- Locks a pool vacuum's pole to its adapter, and lets go when two levers outside are squeezed.
- Datum: the axis of the lock's cross holes, x; z up along the pole.
- Adapter: a tube with a 9.4 mm inner radius at the datum, and 5.4 mm holes on both sides. Two inner ribs leave a way 7.3 mm wide for this part, which goes in from above. The bore narrows to about 8.6 mm radius from z −9 to −18.
- Pole tube round it: inner radius 11.7 mm, outer 12.7 mm, with the same holes.
- Levers: their pads rest 16 mm from the axis.
- Another part begins at z −33.
- Load: 50 N of pull when a full vacuum is lifted by the pole.
- Pool water. 50,000 a year.

Spring and both lock buttons can be one moulding, and acetal springs well and does not rust. It is a V, 7 mm wide and 1.5 mm thick, open at the top, with a 5 mm button on each leg. The bow lies about 27 mm below the buttons, clear of the part underneath, and the legs are already close enough together to pass the narrow bore.

Each button takes 25 N of the pull over 19.6 mm², 1.3 MPa in shear. It reaches 15.5 mm from the axis as moulded. In place the adapter's bore holds each leg 0.35 mm in, which is its preload, so the button reaches 15.15 mm, 0.85 mm short of the lever's pad, and the lever has no load at rest.

The button's end is a half ball. Pressed 0.95 mm from its place, its straight part drops to the tube's inner face, and the round end then cams out of the hole. Once it is out, the leg is bent 15.5 − 11.7 = 3.8 mm from its moulded shape, preload included, and the strain is about 1.5 × 1.5 × 3.8 / 24.5² = 1.4%. The legs bend most on the way into the adapter, whose 9.4 mm bore presses each button in by 6.1 mm: about 2.3%, once, and still well under the 8% or so at which acetal yields.

The model, in build123d:

```python
"""Twin spring."""

import math
from build123d import *

BUTTON_D = 5
TWIN_SPRING = (28, 7, 1.5, 0)
SPRING_PRELOAD = 0.35
ADAPTER_BORE = 9.4
RELEASE_R = 16
size = TWIN_SPRING
bore = ADAPTER_BORE
reach = RELEASE_R - 0.5
buttons = (1, -1)

length, width, thick, offset = size
tip = math.sqrt(bore**2 - width**2 / 4) + SPRING_PRELOAD
bow, low, r = 3.5, 3.5 - length, BUTTON_D / 2
with BuildPart() as spring:
    with BuildSketch(Plane.XZ):
        with BuildLine():
            for inset in (0, thick):
                for side in (1, -1):
                    Polyline((offset + side * (bow - inset), low), (side * (tip - inset), -3.5), (side * (tip - inset), 3.5))
                ThreePointArc((offset + inset - bow, low), (offset, low + 0.8 - bow + inset), (offset + bow - inset, low))
            for side in (1, -1):
                Line((side * tip, 3.5), (side * (tip - thick), 3.5))
        make_face()
    extrude(amount=width / 2, both=True)
    for side in buttons:
        with BuildSketch(Plane.XY.rotated((0, 0, 90 - 90 * side))):
            with BuildLine():
                Polyline((reach, 0), (tip - 1, 0), (tip - 1, r), (reach - r, r))
                RadiusArc((reach - r, r), (reach, 0), r)
            make_face()
        revolve(axis=Axis.X)

result = spring.part
```
